A cabinet of about 44 kg with pump, tank and switchgear stands across the top of a lifter's beam, 60 wide with corners rounded 12, and two of these supports, 200 a year, carry it; they are welded to the beam's flat top. On each, two M8 studs point down from the cabinet's flat floor, 92 to either side of the beam's centreline; they are 25 long, have a weld flange 9 across and 1 high at the root, and take a 16 mm washer and a locknut from below, 10.8 high together. Each stud brings about 108 N, plus jolts when the lifter lands.

The cabinet overhangs a narrow beam, so each support is a plain cross bar: S235 plate, 220 x 40 x 10, cut by laser together with its two holes. Nothing needs bending or machining.

The bar is stressed most where it leaves the beam's flat top, 74 from the stud: 108 N × 74 mm / 667 mm³ = 12 MPa. That leaves ample room for landing jolts. At 10 thick it also leaves 25 − 10 − 10.8 = 4.2 mm of stud beyond the locknut.

The holes are 11 for an M8 stud. The stud's weld flange is 9 across and has to sink into the hole, or the cabinet's floor would ride on four flanges and not on the bars. The same play takes up the scatter of the welded studs. The ends run 18 past the stud centres, so the washers bear fully. Corners are rounded 5.

CAD program (FreeCAD, mm):

```python
"""Cabinet bar."""

import FreeCAD as App
import Part
from FreeCAD import Vector

BAR_L = 220
BAR_W = 40
BAR_T = 10
BAR_R = 5
BAR_STUD_Y = 92
BAR_HOLE = 11


def box_section(w, h, r, t):
    box = Part.makeBox(w, h, t, Vector(-w / 2, -h / 2, 0))
    corners = [
        e for e in box.Edges
        if abs(e.Vertexes[0].X - e.Vertexes[1].X) < 1e-6
        and abs(e.Vertexes[0].Y - e.Vertexes[1].Y) < 1e-6
    ]
    return box.makeFillet(r, corners)


def holes(d, places, t):
    return [Part.makeCylinder(d / 2, t, Vector(x, y, 0)) for x, y in places]


bar = box_section(BAR_W, BAR_L, BAR_R, BAR_T)
bar = bar.cut(holes(BAR_HOLE, [(0, s * BAR_STUD_Y) for s in (-1, 1)], BAR_T))

result = bar
Part.show(result)
```
